Close the back of a small gearmotor's case. Depths run inward from the case's rear rim; x and y are measured from the output axis, in mm.

- Opening: 54.0 × 22.2 with corners of radius 3.0, in walls 1.16 thick at the rim; its middle is at x 9.5. Each long wall has a tapered notch right through it there, 13.1 wide at the rim and 11.1 at 4.55 deep.
- Two screw pillars at (-1.5, -7) and (13.5, 7) end 4.0 deep. They take 2.2 × 9.5 tapping screws with heads 4.2 across and 1.8 high.
- The bare motor at (24, 0) needs centring by its tail, 10 across and 2.3 long. Its rear face is 4.95 deep, and the rotor's end, 2.0 across, stands 1.3 beyond the tail.
- A circuit board, its back 25.75 deep, must stay on its two pegs, at (12.6, -7.6) and (-7.4, 8.0).
- The board's jack, 12.2 wide, faces the end wall at x -19. Its top is 14.25 deep, and the wall is open from there to the rim, 13.0 wide at the jack's top and 13.5 at the rim.
- Nothing may stand proud. 250,000 a year.

One moulded ABS part can close the case, centre the motor and hold the board, which saves separate clamps in 250,000 motors.

The plate is 2.4 thick and sits inside the rim with about 0.15 all round. A tapered tab in each long wall fills the notch.

At the screws the cap thickens to 4.0 and rests on the pillars. Counterbores 2.0 deep sink the 1.8 heads and leave 2.0 under them. That puts 7.5 of thread in the pillar.

A ring 10.05 inside takes the motor's tail and ends 0.05 short of the can, so the screws pull on the pillars and not on the motor. A pocket clears the spinning rotor end by 0.25.

The board is kept down at two places, each with 0.1 of play. A tongue closes the open end wall and reaches the jack's top, and a slender post reaches the board over the peg at (12.6, -7.6). Both taper, so that they leave the mould.

The part in build123d (millimetres):

```python
"""Motor cap. Sits inside the body's rim, with a tab in each long wall. Its screw seats, 2 thick, lie on the body's pillars; it centres the can's tail,
and a tongue on the jack and a post keep the board on its pegs. z = 0 is the case's front face, 50.8 from its rear rim, and +z runs from the rim into the case;
x and y are measured from the output axis."""

import math
from build123d import *

PITCH = 12.7
LAYER = PITCH / 2
EDGE_GAP = 0.1  # the case's outline lies this far inside its nominal size
CORNER = 4.5
DRAFT, BORE_DRAFT = 1.0, 0.6
LEAD_IN = 0.3
SLIP = 0.15
PIN_PLAY = 0.05
END_PLAY = 0.2  # beyond the rotor's end, on top of PIN_PLAY
MOTOR_LENGTH, MOTOR_DEPTH, MOTOR_WALL = 4.5 * PITCH, 4 * PITCH, 1.8
MOTOR_END = -1.5 * PITCH
MOTOR_MIDDLE = MOTOR_END + MOTOR_LENGTH / 2
MOTOR_TAB = (13.0, 11.0, 4.5)
BULKHEAD_FRONT, BULKHEAD_BACK, CAP_INSIDE, CAP_SEAT = -19.25, -20.85, -48.4, -46.8
STAGES = [(0.4, 12, 48, 1.8, 0.06), (0.6, 10, 30, 1.8, 0.1), (0.6, 10, 30, 2.6, 0.1), (0.6, 12, 28, 3.4, 0.1)]
FINE_MODULES, FINE_PINIONS, FINE_WHEELS, WHEEL_WIDTHS, FINE_BACKLASHES = zip(*STAGES)
STAGE = FINE_MODULES[0] * (FINE_PINIONS[0] + FINE_WHEELS[0]) / 2  # between the axes of each stage
PIN_FLOAT = 0.1
CAN_LENGTH = 25.0
CAN_TAIL = (10.0, 2.3)
ROTOR_SHAFT = 2.0
ROTOR_STUB = 1.3
CAP_SCREWS = [(-1.5, -7.0), (13.5, 7.0)]
SCREW_CLEAR = 2.5
COUNTERBORE = 4.6
COUNTERBORE_DEPTH = 2.0
SEAT_BOSS = 7.6
BOARD_THICK, MOTOR_BOARD_Z = 1.6, BULKHEAD_BACK - 2.6
MOTOR_BOARD_PEGS = [(-7.4, -8.0), (12.6, 7.6)]
BOARD_POST = 3.0
JACK_WIDTH = 12.2
JACK_HEIGHT = 11.5
JACK_GAP = 0.2


def level(z):
    return Plane.XY.offset(z)


def lean(depth, draft=BORE_DRAFT):
    return abs(depth) * math.tan(math.radians(draft))


BULKHEAD = (BULKHEAD_FRONT + BULKHEAD_BACK) / 2
BOARD_PEGS = [(x, -y) for x, y in MOTOR_BOARD_PEGS]
MOTOR_SIDE = PITCH - EDGE_GAP


def motor_outline(inset=0.0):
    with BuildSketch() as outline:
        with Locations((MOTOR_MIDDLE, 0)):
            RectangleRounded(MOTOR_LENGTH - 2 * (EDGE_GAP + inset), 2 * (MOTOR_SIDE - inset), CORNER - inset)
    return outline.sketch


def side_tabs(root_z, toward, inner, outer, gap=0.0):
    """A tapered tab in each long wall, from root_z up (toward 1) or down (-1), between two insets from the outline."""
    root, tip, length = MOTOR_TAB
    with BuildPart() as tabs:
        for z, width, thinner in ((root_z, root, 0), (root_z + toward * (length + gap), tip, lean(length, DRAFT))):
            with BuildSketch(level(z)):
                with Locations((MOTOR_MIDDLE, MOTOR_SIDE - (inner + outer) / 2)):
                    Rectangle(width + 2 * gap, inner - outer - 2 * thinner)
        loft(ruled=True)
        mirror(about=Plane.XZ)
    return tabs.part


def funnel(bore, toward):
    """The lead-in of a hole whose mouth is at z = 0 and that runs up (toward 1) or down (-1)."""
    with BuildPart() as cone:
        Cone(bore / 2 + LEAD_IN, bore / 2 - LEAD_IN, 2 * LEAD_IN, rotation=(90 - 90 * toward, 0, 0), align=(Align.CENTER, Align.CENTER, Align.MIN))
    return cone.part


rim = lean(MOTOR_DEPTH + BULKHEAD)
edge, can_end = MOTOR_WALL - rim + SLIP, BULKHEAD_BACK - CAN_LENGTH - PIN_PLAY
jack_top, post_top = MOTOR_BOARD_Z - BOARD_THICK - JACK_HEIGHT - PIN_FLOAT, MOTOR_BOARD_Z - BOARD_THICK - PIN_FLOAT
with BuildPart() as cap:
    extrude(Pos(0, 0, -MOTOR_DEPTH) * motor_outline(edge), amount=MOTOR_DEPTH + CAP_INSIDE, taper=DRAFT)
    chamfer(cap.edges().group_by(Axis.Z)[-1], LEAD_IN)
    add(side_tabs(-MOTOR_DEPTH, 1, edge + 2 * LEAD_IN, rim))
    with BuildSketch(level(-MOTOR_DEPTH)):
        with Locations((MOTOR_END + EDGE_GAP + rim, 0)):
            Rectangle(MOTOR_WALL + LEAD_IN, JACK_WIDTH + 5 * JACK_GAP, align=(Align.MIN, Align.CENTER))
    extrude(amount=jack_top + MOTOR_DEPTH, taper=DRAFT)
    with BuildSketch(level(post_top)):
        with Locations(BOARD_PEGS[1]):
            Circle(BOARD_POST / 2)
    extrude(amount=CAP_INSIDE - post_top, taper=-BORE_DRAFT)
    with Locations(*[(x, y, CAP_INSIDE) for x, y in CAP_SCREWS]):
        Cylinder(SEAT_BOSS / 2 - LEAD_IN, CAP_SEAT - CAP_INSIDE, align=(Align.CENTER, Align.CENTER, Align.MIN))
    with BuildSketch(level(CAP_INSIDE)):
        with Locations((2 * STAGE, 0)):
            Circle(CAN_TAIL[0] / 2 + MOTOR_WALL)
            Circle((CAN_TAIL[0] + PIN_PLAY) / 2, mode=Mode.SUBTRACT)
    extrude(amount=can_end - CAP_INSIDE)
    with Locations((2 * STAGE, 0, can_end)):
        add(funnel(CAN_TAIL[0] + PIN_PLAY, -1), mode=Mode.SUBTRACT)
        Cylinder(ROTOR_SHAFT / 2 + 0.5, 2 * (CAN_TAIL[1] + ROTOR_STUB + END_PLAY), mode=Mode.SUBTRACT)
    with Locations(*[(x, y, -MOTOR_DEPTH) for x, y in CAP_SCREWS]):
        Cylinder(COUNTERBORE / 2, 2 * COUNTERBORE_DEPTH, mode=Mode.SUBTRACT)
        Cylinder(SCREW_CLEAR / 2, 2 * LAYER, mode=Mode.SUBTRACT)

result = cap.part
```
